A wearable leg seat has two heavily loaded pivots in each leg: the knee, and the push rod that stops it. One pin should serve both, four to a seat, 80,000 a year.

Depths are measured from the outer left face of the joint.
- The seat in the plastic walls is 10.05 mm across and blind at 32.6 mm. At its mouth is a recess 13.2 mm across and 1 mm deep. The seat's edge in the recess floor has a 0.4 mm chamfer at 45°, which clears the cone under a pin's flange.
- The push rod lies between 10.8 and 23.8 mm and turns on the pin in a 10.2 mm hole. The walls begin less than 0.5 mm beside it.
- At the knee, two plain bushes of 10 mm bore turn on the pin.
- Load across the pin: 2.5 kN at the rod, 2.1 kN at the knee.
- The pin can only go in from the left. A screw head 6.5 mm across sits on the outer face, 8.5 mm from the pin's axis.
- It runs dry, near sweat and damp clothing.
- The whole seat may weigh only 1.1 kg.

The rod is the worse case. Each wall takes half of 2.5 kN, about 8 mm from where the rod's half of the load acts, which bends the pin with 10 N m. A tube 9.95 mm outside and 7.4 mm inside has a section modulus of 67 mm³, so it sees about 150 MPa. Hardened to class 8.8, 23MnB4 yields at 640 MPa. The bore saves about 11 g a pin, 44 g a seat, and leaves the full 10 mm width to press on the plastic.

At 80,000 a year the pin is cold extruded from a slug, flanged and pierced, with little waste. Zinc plating protects it from sweat.

The flange, 13 mm by 1 mm, fills the recess and stops the pin. The screw's head overlaps it by 1.25 mm and keeps the pin in. At 32.3 mm long, the pin has 0.3 mm free under its tip, so the flange always seats first. A small chamfer at the tip leads it through the bushes.

CAD program (OpenSCAD, mm):

```openscad
// Hinge pin.

$fn = 96;

PIN_L = 32.3;
PIN_SHAFT = 9.95;
PIN_BORE = 7.4;
PIN_FLANGE = [13, 1];  // diameter, thickness

// The outside of its section (radius, length), from the tip to the flange.
function hinge_pin_outline() =
    let (shaft = PIN_SHAFT / 2, flange = PIN_FLANGE[0] / 2, neck = PIN_L - PIN_FLANGE[1])
    [
        [shaft - 0.3, 0],
        [shaft, 0.3],
        [shaft, neck - 0.2],
        [shaft + 0.2, neck],
        [flange, neck],
        [flange, PIN_L]
    ];

module pin() {
    rotate_extrude()
        polygon(concat([[PIN_BORE / 2, 0]], hinge_pin_outline(), [[PIN_BORE / 2, PIN_L]]));
}

pin();
```
